Needed: 2,000,000 M8 threads a year that lie loose in a thin steel cage behind a panel and take a bolt from the front. Dimensions are from the bolt axis and the front face of the cage's back wall.

- Thread M8 x 1.25, 6H after coating.
- Two opposite cage walls stand 7.7 mm from the axis at 0.5 mm forward and lean outward 8 degrees; in use they come in about 0.1 mm there. Tabs stand 7.8 mm from the axis on the other two sides, up to 2 mm forward.
- Two shoulders close the front, 6.4 mm forward at the least. A piece shorter than 14.25 mm between the walls can tip out past them.
- Sideways play of at least 0.3 mm each way, clear of the back wall.
- The bolt may arrive 0.3 mm off centre.
- Preload 17,400 N, carried only on the two shoulders, each 11 mm long, over the edges of a 12.3 mm square hole.
- The feeder does not sort front from rear.
- Damp sheds; 48 h salt spray without red rust.

The preload makes this a short beam across a 12.3 mm gap, so bending decides the steel and the thickness. At 5.5 mm thick, the section beside the thread sees about 770 MPa fully plastic; at 4 mm it would see about 1,450 MPa. I use 23MnB4, tempered to about 34 HRC, roughly 1,050 MPa tensile. The thickness leaves at least 0.9 mm of end play in the cage.

The width has two limits. Over 14.25 mm it cannot tip out, and at 14.5 mm it still has over 0.3 mm of play to the walls and 0.55 mm to the tabs.

Two million a year suit cold forming from wire, then piercing, tapping, hardening, tumbling and zinc plating. The block therefore has R1 corners, 0.25 mm edge rounds and 30 degree cones that take off the corner tips. Both mouths have a 90 degree countersink, 8.8 mm across, which leads the bolt in and makes the two faces alike for the feeder.

The model, in CadQuery:

```python
"""Nut. Axis along z, standing on its rear face; both faces are alike."""

from math import radians, tan
import cadquery as cq

THREAD = 8
NUT_W, NUT_H, NUT_CORNER_R = 14.5, 5.5, 1
NUT_EDGE_R = 0.25
CHAMFER_D, CHAMFER_ANGLE = 18, 30  # cone that takes off the corners
SINK_D = 8.8  # 90 degree countersink

drop = NUT_H / 3
blank_r = CHAMFER_D / 2 + drop / tan(radians(CHAMFER_ANGLE))
blank = (
    cq.Workplane("XZ")
    .polyline([
        (0, 0),
        (CHAMFER_D / 2, 0),
        (blank_r, drop),
        (blank_r, NUT_H - drop),
        (CHAMFER_D / 2, NUT_H),
        (0, NUT_H),
    ])
    .close()
    .revolve(360, (0, 0), (0, 1))
)

nut = (
    cq.Workplane("XY")
    .box(NUT_W, NUT_W, NUT_H, centered=(True, True, False))
    .edges("|Z").fillet(NUT_CORNER_R)
    .faces("|Z").edges().fillet(NUT_EDGE_R)
    .intersect(blank)
    .faces(">Z").workplane(origin=(0, 0, NUT_H)).cskHole(THREAD, SINK_D, 90)
    .faces("<Z").workplane(origin=(0, 0, 0)).cskHole(THREAD, SINK_D, 90)
)

result = nut
```
